On a duct crawler a steel air tube sticks out in front of its clamp and ends in a quick coupler. The bare tube needs a cover that a hand can hold while changing tools and that lint doesn't catch on. From the clamp's front face:
- tube: 17.94 dia, ending at 68.5;
- flat sealing ring: 17.9 dia, from 68.5 to 70;
- coupler's hexagon: 19 across flats, starting at 70. It must tighten on the sealing ring, never on the cover;
- a flashlight head on each side, 34.5 dia, its axis 33.5 from the tube's.

The cover goes on before the coupler. 100 a year.

A plain turned sleeve does all of this. The bore is reamed to 18, so it slides on with 0.06 mm of clearance. The hexagon's 19 mm flats then hold it captive, without glue or a screw.

It is 69.7 long. That covers tube and sealing ring and leaves 0.3 before the hexagon, so the coupler always seats on its ring first.

An outside diameter of 24.5 gives a 3.25 mm wall, comfortable to grip, and leaves 4 mm to each flashlight head. The front edge is bevelled by 1.5 so that lint slides past the step down to the coupler.

Acetal is smooth, tough and warm to the hand. The sleeve is turned, reamed and parted off in one chucking.

The model, in FreeCAD:

```python
"""Tube sleeve."""

import FreeCAD as App
import Part
from FreeCAD import Vector

CLAMP_FRONT = -20
TUBE_D = 18
SLEEVE_D, SLEEVE_BEVEL, SLEEVE_PLAY = 24.5, 1.5, 0.3
ADAPTER_AT = 90


def half_section(points):
    """The face of a turned piece, from (radius, z) points."""
    corners = [Vector(r, 0, z) for r, z in points]
    return Part.Face(Part.makePolygon(corners + corners[:1]))


SLEEVE_L = ADAPTER_AT + CLAMP_FRONT - SLEEVE_PLAY
SLEEVE_OUTSIDE = [(SLEEVE_D / 2, 0), (SLEEVE_D / 2, SLEEVE_L - SLEEVE_BEVEL), (SLEEVE_D / 2 - SLEEVE_BEVEL, SLEEVE_L)]

sleeve = half_section([(TUBE_D / 2, 0), *SLEEVE_OUTSIDE, (TUBE_D / 2, SLEEVE_L)]).revolve(
    Vector(0, 0, 0), Vector(0, 0, 1), 360
)

result = sleeve
Part.show(result)
```
